- Keeps one side of a motor coil from touching the steel tooth it is wound on, and from the next coil; 720,000 a year.
- Datum: motor axis and the middle of the 48 mm stack.
- The tooth is 4.6 mm wide. Its slot runs from a tip at radius 19, sloped 25°, to a flat yoke at 25, with 0.4 mm corners. The next coil begins at a line 15° from the tooth's middle.
- The coil has 56 turns of 0.5 mm wire and needs nearly all of that half slot.
- On each end of the tooth a plastic insulator, 4.6 mm wide, stands between the liners of its two sides. It lifts the end turns 3.3 mm off the stack; its top edges are rounded by 1 mm, so its sides are straight for 2.3 mm.
- Wire to steel: at least 2 mm along any surface. Neighbouring coils may be different phases of a 200 V supply, also where their end turns pass.
- It must be open for winding and shut afterwards. Up to 130 °C.

Copper needs the slot, so the wall must be thin: polyester film, 0.19 mm, cut on a steel-rule die and creased hot. A moulded wall would be several times thicker.

The film follows the yoke, the tooth's flank and the tip, with 0.4 mm outer radii to match the steel. Two flaps stand open while the coil is wound. Then the long one folds over the short one along the 15° line and laps it by about 2.4 mm, so the way through the lap is also longer than 2 mm. Each coil has its own film, which puts two between neighbours.

At each end of the stack the liner stands out 2.3 mm as a cuff, and wire has to creep over that to reach steel. The end of the long flap runs on to 5 mm, between the end turns of two coils.

The other side of the tooth takes the same piece, turned over.

The part in CadQuery (millimetres):

```python
"""Slot liner. Creased polyester film, drawn shut: its flaps are held open while the coil is wound. The liner of the tooth's other side is the same, turned over."""

import math
import cadquery as cq

TEETH, SHEETS, SHEET_T = 12, 96, 0.5
STACK_L = SHEETS * SHEET_T
TOOTH_W = 4.6
TIP_U = 19
TIP_SLOPE = 25
YOKE_U = 25
SLOT_R = 0.4
LINER_T, LINER_CUFF, LINER_LAP, LINER_PLAY = 0.19, 2.3, 2.4, 0.04
FLAP_L, FLAP_CUFF = 6.4, 5  # the straight end of its long flap runs on between the end turns of two phases
HALF_PITCH = math.radians(180 / TEETH)


def slot_side(u, inset):
    """The v of the line that lies inset from the slot's middle; u runs out along the tooth from the motor's axis, v across it."""
    return u * math.tan(HALF_PITCH) - inset / math.cos(HALF_PITCH)


def liner_corners(inset=0.0):
    """The liner's way round a coil's side, inset from its outer face: short flap, yoke, flank, tip, and the long flap that shuts over the short one."""
    fall, under, over = math.tan(math.radians(TIP_SLOPE)), LINER_PLAY + LINER_T + 0.01 + inset, LINER_PLAY + inset
    back, flank, tip = YOKE_U - inset, TOOTH_W / 2 + inset, TIP_U + inset / math.cos(math.radians(TIP_SLOPE))
    mouth = (tip + (TOOTH_W / 2 - slot_side(0, over)) * fall) / (1 + math.tan(HALF_PITCH) * fall)
    start, end = (u + inset * math.sin(HALF_PITCH) for u in (YOKE_U - LINER_LAP, YOKE_U - 0.1))
    return [(start, slot_side(start, under)), (back, slot_side(back, under)), (back, flank), (tip - inset * fall, flank),
            (mouth, slot_side(mouth, over)), (end, slot_side(end, over))]


outer, inner = liner_corners(), liner_corners(LINER_T)
liner = cq.Workplane("XY").polyline(outer + inner[::-1]).close().extrude(STACK_L / 2 + LINER_CUFF, both=True)
for corners, radius in ((inner, SLOT_R - LINER_T), (outer, SLOT_R)):
    creases = [liner.edges("|Z").edges(cq.selectors.NearestToPointSelector((u, v, 0))).val() for u, v in corners[1:-1]]
    liner = liner.newObject(creases).fillet(radius)

flap = (
    cq.Workplane("XY", origin=(*outer[-1], 0))
    .transformed(rotate=(0, 0, 180 / TEETH))
    .moveTo(-FLAP_L / 2, -LINER_T / 2)
    .rect(FLAP_L, LINER_T)
    .extrude(STACK_L / 2 + FLAP_CUFF, both=True)
)

result = liner.union(flap)
```
